- A tie between the lower and upper clamps of a transformer core. Two of them, front and rear of each limb, hold the force that presses the coils.
- Datum: the top edge of the lower clamp, on the limb's centre line.
- The lower clamp's web reaches 300 down; the tie is welded to it.
- The upper clamp's web runs from 1055 to 1235. A steel pin, 31.6 in diameter, comes through it at 1145 and reaches 9.5 into the tie; its last 1 is chamfered.
- Room: the tie lies between the core's flat face and the coil. At 80 wide, only 10 of thickness is free.
- Load: 80 kN from the coils' preload, and about 10 kN more when the core is lifted.
- Hot oil; 1,200 a year.

The force is plain tension and the space is thin and flat, so the tie is a plate, 80 x 10 mm and 1365 mm long, cut by laser.

The pin hole decides the material. There 80 - 32 = 48 mm of width remains, so 90,000 / (48 × 10) = 188 MPa. Mild steel of 235 MPa would leave little in hand; S355 leaves a factor of 1.9. The pin has its full diameter over 8.5 mm of the thickness and bears with 90,000 / (31.6 × 8.5) = 335 MPa, still under the 355 MPa yield.

The 32 mm hole is drilled, as the pin needs a true bearing. Above it 48 mm of plate keeps the pin from tearing out. The lower end overlaps the clamp by 156 mm, which gives the weld two long edges.

A pin at one end and a weld at the other let the upper clamp come off for the coils, while a welding jig sets the hole's height. The corners have a 10 mm radius.

The part in OpenSCAD (millimetres):

```openscad
// Flitch plate. The origin is the plate's middle, 526.5 above the lower clamp's top edge;
// y points up, and z = 0 is the face toward the core.

$fn = 96;
eps = 0.01;

SKID_H = 140;
FLOOR_T = 12;
FLOOR_Z = SKID_H + FLOOR_T;
PACKETS = [[330, 40], [310, 69], [290, 88], [260, 109], [230, 125], [190, 140], [140, 154]];
WINDOW_H = 985;
YOKE_H = PACKETS[0][0];
FOOT = [160, 660, 20];
FOOT_LINER_T = 4;
FOOT_PAD_GAP = 12;
FOOT_Z = FLOOR_Z + FOOT_PAD_GAP;
FOOT_TOP = FOOT_Z + FOOT[2];
YOKE_SPAN = WINDOW_H + YOKE_H;
LOWER_YOKE_Z = FOOT_TOP + FOOT_LINER_T + YOKE_H / 2;
CORE_MID = LOWER_YOKE_Z + YOKE_SPAN / 2;
FLITCH_W = 80;
FLITCH_T = 10;
FLITCH_OVER = 25;
FLITCH_HOLE = 32;
FLITCH_L = YOKE_SPAN + 2 * FLITCH_OVER;
LOWER_CLAMP_H = 300;
UPPER_CLAMP_H = 180;
PRESS_BLOCK = [60, 70, 40];
PRESS_BAR = [330, 70, 20];
PRESS_GAP = 16;
SHOE_T = 12;
PAPER = 0.5;  // what its cover adds to a strip
HV_STRIP = [10, 3];
DISCS = 28;
DISC_DUCT = 3.5;
TAP_GAP = 20;
DISC_H = HV_STRIP[0] + PAPER;
DISC_PITCH = DISC_H + DISC_DUCT;
HALF_COIL_H = DISCS * DISC_PITCH - DISC_DUCT;
COIL_H = 2 * HALF_COIL_H + TAP_GAP;
END_RING_T = 25;
COIL_RING_T = 60;
LOWER_CLAMP_TOP = FOOT_TOP + LOWER_CLAMP_H;
LOWER_RING_Z = LOWER_CLAMP_TOP + PRESS_BLOCK[2];
COIL_Z = LOWER_RING_Z + COIL_RING_T + END_RING_T;
COIL_TOP = COIL_Z + COIL_H;
UPPER_RING_Z = COIL_TOP + END_RING_T;
STACK_TOP = UPPER_RING_Z + COIL_RING_T;
UPPER_CLAMP_Z = STACK_TOP + SHOE_T + PRESS_GAP + PRESS_BAR[2];
FLITCH_HOLES = [[0, UPPER_CLAMP_Z + UPPER_CLAMP_H / 2 - CORE_MID, FLITCH_HOLE]];

corner = 10;

// An outline with holes [x, y, d], t thick from z = 0.
module flat(t, holes = []) {
    difference() {
        linear_extrude(height = t)
            children();
        for (h = holes)
            translate([h[0], h[1], -eps])
                cylinder(d = h[2], h = t + 2 * eps);
    }
}

flat(FLITCH_T, FLITCH_HOLES)
    offset(r = corner)
        offset(delta = -corner)
            square([FLITCH_W, FLITCH_L], center = true);
```
